- Two of these sit on the handle of an air-balanced lifting arm, 400 a year, and hold three hand valves each. Datum: the centre of the control face.
- Controls, one above the other: a 12 mm push button at +41 mm and two 22 mm levers at −2 and −46 mm. The lever valves are 30 mm square and reach 32 mm behind the face.
- A 16 mm conduit enters from above through an M20 fitting and brings four 4 mm tubes, which bend no tighter than 12 mm.
- The box hangs between two flat strips, one over it and one under it. Each has two 4.5 mm holes for M4 screws, 18 mm apart, 53 mm behind the control face.
- Fitters must get at the valves from one side, with the box in place. A folded lid closes that side. One M4 screw from above and one from below go into nuts in the lid, 9.5 mm in from the box's open edge and 32 mm behind the control face.
- It gets knocked against benches. Keep it small, so that it doesn't hide the load.

The strips set the depth behind the controls. A lever valve takes 32 mm, and a 4 mm tube on a 12 mm radius takes 14 mm more to turn, which makes only 46 mm. But the strips' screws stand 53 mm behind the face, their clinch nuts want about 7 mm of sheet behind their centres, and the back wall takes 2 mm. That makes 62 mm, so the box is 64 mm from front to back, and the tubes have room to pass behind one another. Three controls with labels between them need 150 mm of height, and 62 mm of width holds the 30 mm valves with room for fingers.

It is a tray of 1.52 mm DC01 sheet, open on one side for the fitter. The holes are laser-cut in the flat, the four walls are folded, and the corners are welded and dressed, which stiffens it against knocks.

The control face has one 12.3 mm hole and two of 22.5 mm on its centreline. The top has a 20.5 mm hole for the conduit's fitting. Top and bottom each have two 5.4 mm holes for clinch nuts, so the strips' screws need no spanner inside, and one 4.5 mm hole near the open side for a lid screw.

The part in CadQuery (millimetres):

```python
"""Valve box. The origin is the middle of the closed side's outer face; Y points up and Z to the open side. The control face is "right", with its centre at (32, 0, 31)."""

import cadquery as cq

T1 = 1.52
CLEAR = {4: 4.5, 5: 5.5, 6: 6.6, 8: 9, 10: 11, 12: 13.5, 16: 17.5, 20: 22}  # ISO 273 clearance holes
BOX_W = 62
BOX_H = 150
BOX_D = 64
PANEL_HOLE = 22.5
GLAND_HOLE = 20.5
CLINCH_HOLE = 5.4
BUTTON_Y = 41
SELECTOR_YS = (-2, -46)
BUTTON_HOLE = 12.3
BOX_GLAND_X = 0
LID_SCREW_Z = 52.5
ARM_X = -21
ARM_SCREWS = (-9, 9)
# a hole is (face, across, along or above the floor, diameter)
BOX_HOLES = [
    ("right", BUTTON_Y, BOX_W / 2, BUTTON_HOLE), *[("right", y, BOX_W / 2, PANEL_HOLE) for y in SELECTOR_YS], ("top", BOX_GLAND_X, BOX_W / 2, GLAND_HOLE),
    *[(end, ARM_X, BOX_W / 2 + z, CLINCH_HOLE) for end in ("top", "bottom") for z in ARM_SCREWS], *[(end, 0, LID_SCREW_Z, CLEAR[4]) for end in ("top", "bottom")]]
CORNER_GAP = 0.25


def channel_section(width, depth, thickness, radius, plane):
    outer = radius + thickness
    return (
        cq.Workplane(plane)
        .moveTo(-width / 2, depth)
        .vLineTo(outer)
        .tangentArcPoint((outer, -outer))
        .hLineTo(width / 2 - outer)
        .tangentArcPoint((outer, outer))
        .vLineTo(depth)
        .hLine(-thickness)
        .vLineTo(outer)
        .tangentArcPoint((-radius, -radius))
        .hLineTo(-width / 2 + outer)
        .tangentArcPoint((-radius, radius))
        .vLineTo(depth)
        .close()
    )


def tray_hole(face, a, b):
    """The middle of a hole on a tray's outside, with Z pointing out."""
    return {"right": cq.Plane((BOX_D / 2, a, b), (0, 1, 0), (1, 0, 0)),
            "top": cq.Plane((a, BOX_H / 2, b), (1, 0, 0), (0, 1, 0)),
            "bottom": cq.Plane((a, -BOX_H / 2, b), (1, 0, 0), (0, -1, 0))}[face]


bend = 2 * T1
piece = channel_section(BOX_D, BOX_W, T1, T1, "XZ").extrude(BOX_H / 2 - bend, both=True)
piece = piece.union(channel_section(BOX_H, BOX_W, T1, T1, "YZ").extrude(BOX_D / 2 - bend, both=True))

walls = cq.Workplane("XY", origin=(0, 0, bend))
piece = piece.union(walls.rarray(BOX_D - T1, 1, 2, 1).rect(T1, BOX_H).extrude(BOX_W - bend))
piece = piece.union(
    walls.rarray(1, BOX_H - T1, 1, 2)
    .rect(BOX_D - 2 * (T1 + CORNER_GAP), T1)
    .extrude(BOX_W - bend)
)

for face, a, b, d in BOX_HOLES:
    piece = piece.cut(cq.Workplane(tray_hole(face, a, b)).circle(d / 2).extrude(bend, both=True))

result = piece
```
